In a greased gear case, a sliding rod moves a flat steel fork, and the fork shifts a clutch dog. This piece joins fork to rod.

1. Rod: 9.94 mm in diameter, with a 3 mm cross hole 11 mm inward from the fork's outer face.
2. Fork: 4 mm thick, with a 14.2 mm hole for this piece. The joint is permanent.
3. The fork pushes the dog with up to 43 N, 66 mm from the rod's axis, and must stay square to the rod.
4. A crank pin works right beside the fork's outer face, so nothing may stand out there.
5. About 22 mm of length is free, measured inward from that face.
6. The rod is slid in and joined inside the case, and must come out again for repair.

Volume: 3,000 a year.

The load is small but acts far out: 43 N × 66 mm = 2.8 N m tries to tilt the fork. A long bore resists that, so the hub is 18 mm long. With 0.06 mm of play on the rod, the fork's end tilts by about 0.2 mm.

I turn it from S235, because the fork is welded on and free-cutting steel welds badly. A spigot 14 mm in diameter and 4 mm long fits the fork's hole and ends flush with its outer face. The step up to 16 mm sets the fork square before welding.

The bore is 10 mm, which leaves a 3 mm wall around the pin. A 3 mm hole, drilled across both walls 11 mm from the outer face, takes a spring pin. The pin can be driven out to free the rod.

CAD program (build123d, mm):

```python
"""Fork hub. The rod's axis is z; the fork's outer face lies at z = -22, and inward is +z."""

from collections import namedtuple
from math import radians, tan
from build123d import *

X = Vector(1, 0, 0)
PITCH = {3: 0.5, 4: 0.7, 5: 0.8, 6: 1, 8: 1.25, 10: 1.5}  # ISO metric coarse
DRILL_POINT = 140
Bore = namedtuple("Bore", "at along d depth kind thread lead", defaults=("drill", 0, 0))
FORK_X, FORK_THICK, FORK_PIN = -22, 4, -11


def outline(corners, plane=Plane.XY):
    """A polygon; a corner's third number is its radius."""
    with BuildSketch(plane) as sketch:
        with BuildLine():
            Polyline([c[:2] for c in corners], close=True)
        make_face()
        for u, v, radius in (c for c in corners if len(c) == 3):
            fillet(sketch.vertices().sort_by_distance((u, v, 0))[0], radius)
    return sketch.sketch


def turn(profile, place=Pos(), mode=Mode.ADD):
    """Revolves (radius, z) corners about the z of place."""
    revolve(place * outline(profile, Plane.XZ), Axis.Z.located(place), mode=mode)


def tube_profile(bore, d, z0, z1, edge=0.5):
    inner, outer = bore / 2, d / 2
    skin = [(outer - edge, z0), (outer, z0 + edge), (outer, z1 - edge), (outer - edge, z1)]
    return skin + ([(inner + edge, z1), (inner, z1 - edge), (inner, z0 + edge), (inner + edge, z0)] if bore else [(0, z1), (0, z0)])


def pilot(bore):
    """Diameter and depth of the drill that opens a bore."""
    if bore.kind == "tap":
        return {8: 6.8}.get(bore.d, bore.d - PITCH[bore.d]), bore.depth
    return (bore.d - 0.2, bore.depth + 0.6) if bore.kind == "ream" else (bore.d, bore.depth)


def cut_bores(bores):
    for bore in bores:
        d, depth = pilot(bore)
        r, full = bore.d / 2, bore.thread or bore.depth
        tip = 0 if bore.kind in ("flat", "seat") else d / 2 / tan(radians(DRILL_POINT / 2))
        mouth = [(r + bore.lead, 0), (r, bore.lead)] if bore.lead else [(r, 0)]
        step = [(d / 2, full), (d / 2, depth)] if depth > full else []
        turn([(0, 0), *mouth, (r, full), *step, (0, depth + tip)], Plane(bore.at, z_dir=bore.along).location, Mode.SUBTRACT)


FORK_HUB = [(6.5, FORK_X), (7, FORK_X + 0.5), (7, FORK_X + FORK_THICK), (8, FORK_X + FORK_THICK), *tube_profile(10, 16, FORK_X, -4)[2:]]
FORK_PIN_BORES = [Bore((8, 0, FORK_PIN), -X, 3, 17)]

with BuildPart() as hub:
    turn(FORK_HUB)
    cut_bores(FORK_PIN_BORES)

result = hub.part
```
